- What it does: drives and steers an 83 g table-top robot, one wheel at each side.
- Shaft: 2 mm across with one flat 0.6 mm from its axis. It stands 4 mm out of a gear head, whose bush stands 0.3 mm out of the same face.
- Axle height: 6.25 mm above the floor.
- Tyre: silicone tube, 10 mm bore, 0.5 mm wall, cut 6 mm long, stretched on.
- Room: wheel and tyre must end within 7 mm of the gear head's face.
- Loads: 4.5 mN m at stall; 14 N upward when a hand leans on the robot.
- Quantity: 60 a year, used indoors.

The tyre must measure 12.5 mm to suit the axle's height, so the wheel under its 0.5 mm wall is 11.5 mm. That stretches the 10 mm tube by 15 %, which holds it on. Chamfers of 0.4 mm help it over the edges.

The hard detail is the flat in so small a bore. Powder-printed PA12 holds it without support. The bore leaves 0.1 mm all round for glue, and the flat carries the torque: at stall 4.5 / 0.4 = 11 N on 2.7 mm², some 4 MPa.

The bore is blind and 3.4 mm deep. The 4 mm shaft ends on its floor, which sets a 0.6 mm gap to the gear head and clears its bush by 0.3 mm. At 5.6 mm wide, the wheel ends 6.2 mm from the head's face.

CAD program (FreeCAD, mm):

```python
"""Rear wheel. z = 0 is its inner face, 0.6 mm out from the gear head's face."""

import math

import FreeCAD as App
import Part
from FreeCAD import Vector

FRAME_W = 46
TYRE_D, TYRE_T, TYRE_W = 12.5, 0.5, 5.6  # a smooth black sleeve; it is of rubber, since the steering needs its grip
WHEEL_D = TYRE_D - 2 * TYRE_T
WHEEL_EDGE = 0.4
WHEEL_PLAY = 0.1  # all round the shaft and its flat, for the glue
WHEEL_X = 23.6  # inner face
SHAFT_D, SHAFT_FLAT, SHAFT_OUT = 2, 0.6, 4  # the head's output shaft; the flat counts from the axis
MOTOR_X = FRAME_W / 2  # the head's front face
WHEEL_GAP = WHEEL_X - MOTOR_X


def shaft_section(play=0):
    """The round with one flat by which the shaft drives the wheel."""
    r = SHAFT_D / 2 + play
    x = SHAFT_FLAT + play
    y = math.sqrt(r**2 - x**2)
    arc = Part.Arc(Vector(x, y, 0), Vector(-r, 0, 0), Vector(x, -y, 0))
    flat = Part.LineSegment(Vector(x, -y, 0), Vector(x, y, 0))
    return Part.Face(Part.Wire([arc.toShape(), flat.toShape()]))


bore = shaft_section(WHEEL_PLAY)
wheel = Part.makeCylinder(WHEEL_D / 2, TYRE_W)
wheel = wheel.makeChamfer(WHEEL_EDGE, [e for e in wheel.Edges if isinstance(e.Curve, Part.Circle)])
# The shaft ends on the floor of the bore, which sets the wheel's gap to the gear head
wheel = wheel.cut(bore.extrude(Vector(0, 0, SHAFT_OUT - WHEEL_GAP)))
mouth = [e for e in wheel.Edges if e.BoundBox.ZMax < 0.01 and e.BoundBox.YMax < SHAFT_D]
wheel = wheel.makeChamfer(0.3, mouth)

result = wheel
Part.show(result)
```
